A small strut, 200 a year. It keeps the opening links of a prosthetic finger at their distance from the finger's segments while the finger bends.

It connects two parallel steel pins, 2.5 mm thick and 25 mm apart, and must turn freely on both. One pin crosses the open back of a nylon segment, between two bosses whose faces are 2.9 mm apart; the floor lies 4.2 mm from that pin's centre, and a round boss on it comes as near as 2.87 mm. The other pin sits in the fork of an aluminium link, with a slot of 2.9 mm.

The return spring behind the linkage pulls with no more than 5 N. There is no grease, and dust and rain get in.

With so little load, the strut can be sintered in PA12, which runs on steel pins without grease. It is printed lying flat, and both eyes are reamed to 2.6 mm, 0.1 mm over the pins.

The thickness is 2.4 mm, so it has 0.25 mm of play on each side in both 2.9 mm gaps. The bar is 3 mm high. As a slender column it would buckle at roughly 90 N, taking nylon at 1,700 MPa, far above what a 5 N spring can put on it.

The eyes have a radius of 2.5 mm. That leaves 1.2 mm of nylon round the hole, and keeps the eye nearly 0.4 mm clear of the boss on the segment's floor as the strut swings.

Both ends are alike, so it can't be fitted the wrong way round.

The part in CadQuery (millimetres):

```python
"""Strut. Both struts of a digit are alike."""

import math
import cadquery as cq

PIN_FREE = 2.6
LEAD_IN = 0.3
STRUT = 25
STRUT_EYE = 2.5
STRUT_HIGH = 3
LINK_KNEE = 56
LINK_TAPER = 5
STRUT_HALF = 1.2


def link_side(length, high, eye):
    """A bar that swells into an eye at each end."""
    x, z = eye * math.cos(math.radians(LINK_KNEE)), eye * math.sin(math.radians(LINK_KNEE))
    return (
        cq.Workplane("XZ")
        .moveTo(x, z)
        .lineTo(LINK_TAPER, high / 2)
        .lineTo(length - LINK_TAPER, high / 2)
        .lineTo(length - x, z)
        .threePointArc((length + eye, 0), (length - x, -z))
        .lineTo(length - LINK_TAPER, -high / 2)
        .lineTo(LINK_TAPER, -high / 2)
        .lineTo(x, -z)
        .threePointArc((-eye, 0), (x, z))
        .close()
    )


strut = (
    link_side(STRUT, STRUT_HIGH, STRUT_EYE)
    .extrude(STRUT_HALF, both=True)
    .pushPoints([(0, 0), (STRUT, 0)])
    .circle(PIN_FREE / 2)
    .cutThruAll()
)

# a lead-in at each mouth of the pin holes
strut = strut.edges(cq.selectors.RadiusNthSelector(0)).chamfer(LEAD_IN)

result = strut
```
